- Tensions two A-section V-belts (13 × 8) of a mower's rotor drive, from inside their loop.
- It rides on the end of a 158 mm swing arm that one bolt clamps, so it should be light.
- Datum: the arm's face. Belt centres at 12 and 27; guard sheet at 40.
- Axle: 12 across, with a collar up to 5.5; then a 6201-2RS C3 bearing (12 × 32 × 10), a spacer of 5.5, a second such bearing, and an M12 nut from 31 to 37.
- Room for 110 over the rim.
- Belt speed 22 m/s; up to about 160 N across the axle.
- Closed belt case: warm, dusty, shaken by a diesel.
- 300 a year.

Inside the loop the roller meets the belts' narrow side, so it needs V-grooves, not a flat rim. Their pitch diameter is 90, above the usual 75 minimum for A belts, which spares them at this speed: 22 m/s gives about 4,700 rpm. The rim is then 96.6, inside the 110 allowed.

The grooves are 34° between the flanks, as A belts need on pitch diameters up to 118, because a belt's flanks close up as it bends. In grooves of 40°, the straight belt's own angle and 6° too open here, the belts would bear on their lower edges and wear. The grooves are 13 wide at the rim.

I turn it from 6061-T6. It weighs about 0.46 kg; steel would be near 1.3, all of it shaking at the end of the arm.

The width is 35, from 2 to 37 off the arm, which leaves 3 mm to the guard. Collar and nut must therefore lie inside the roller. The bearing seats do this by being deeper than the bearings: 13.5 on the arm's side and 16 on the nut's. The land between them is 5.5, the same as the spacer.

Aluminium grows more than the bearings as it warms, so the seats have a tight P7 fit, 31.975 across. The 26 bore between them supports the outer rings.

The model, in CadQuery:

```python
"""Tensioner roller. z = 0 is its end toward the arm, 2 mm off the arm's face; z grows toward the nut."""

import math
import cadquery as cq

PLATE = 4
LUG = 6
CHEEK_Y = 250  # across the mower, to the inner face of the plate that the arm lies on; the arm's own face is at 260
BELT_W = 13
BELT_TOP = 3.3
GROOVE_FLANK = 17  # degrees, for A belts on pitch diameters up to 118; a straight belt's own flanks are at 20
GROOVE_DEEP = 12
PULLEY_Y, PULLEY_W, PULLEY_GROOVES = 262, 35, (10, 25)
TENSIONER_D = 90
TENSIONER_SPACER_L = 5.5
TENSIONER_BORE = 26
SMALL_BEARING_D = 32
SMALL_BEARING_W = 10
SMALL_BEARING_PRESS = 0.025
CHEEK_OUT = CHEEK_Y + PLATE
CHAMFER = 0.5


def half_section(points):
    """(diameter, z) corners of a round piece, ready to revolve about z."""
    return cq.Workplane("XZ").polyline([(d / 2, z) for d, z in points]).close()


def bearing_seat(end, way, d, deep, press):
    """The cut for a ball bearing at an end face, with its lead-in."""
    bore = d - press
    return half_section([(0, end), (bore + 2 * CHAMFER, end), (bore, end - way * CHAMFER), (bore, end - way * deep), (0, end - way * deep)])


TENSIONER_COLLAR_Y = CHEEK_OUT + LUG + TENSIONER_SPACER_L
TENSIONER_SEATS = (TENSIONER_COLLAR_Y + SMALL_BEARING_W - PULLEY_Y, PULLEY_Y + PULLEY_W - TENSIONER_COLLAR_Y - SMALL_BEARING_W - TENSIONER_SPACER_L)


def groove_corners(pitch_d, z):
    """A groove for an A-section V-belt: (diameter, z)."""
    top, floor = pitch_d + 2 * BELT_TOP, BELT_W / 2 - GROOVE_DEEP * math.tan(math.radians(GROOVE_FLANK))
    return [(top, z - BELT_W / 2), (top - 2 * GROOVE_DEEP, z - floor), (top - 2 * GROOVE_DEEP, z + floor), (top, z + BELT_W / 2)]


roller = cq.Workplane("XY").circle(TENSIONER_D / 2 + BELT_TOP).extrude(PULLEY_W).faces("|Z").edges().chamfer(CHAMFER)
for z in PULLEY_GROOVES:
    roller = roller.cut(half_section(groove_corners(TENSIONER_D, z)).revolve(360, (0, 0, 0), (0, 1, 0)))

roller = (
    roller.faces(">Z").workplane().hole(TENSIONER_BORE)
    .cut(bearing_seat(0, -1, SMALL_BEARING_D, TENSIONER_SEATS[0], SMALL_BEARING_PRESS).revolve(360, (0, 0, 0), (0, 1, 0)))
    .cut(bearing_seat(PULLEY_W, 1, SMALL_BEARING_D, TENSIONER_SEATS[1], SMALL_BEARING_PRESS).revolve(360, (0, 0, 0), (0, 1, 0)))
)

result = roller
```
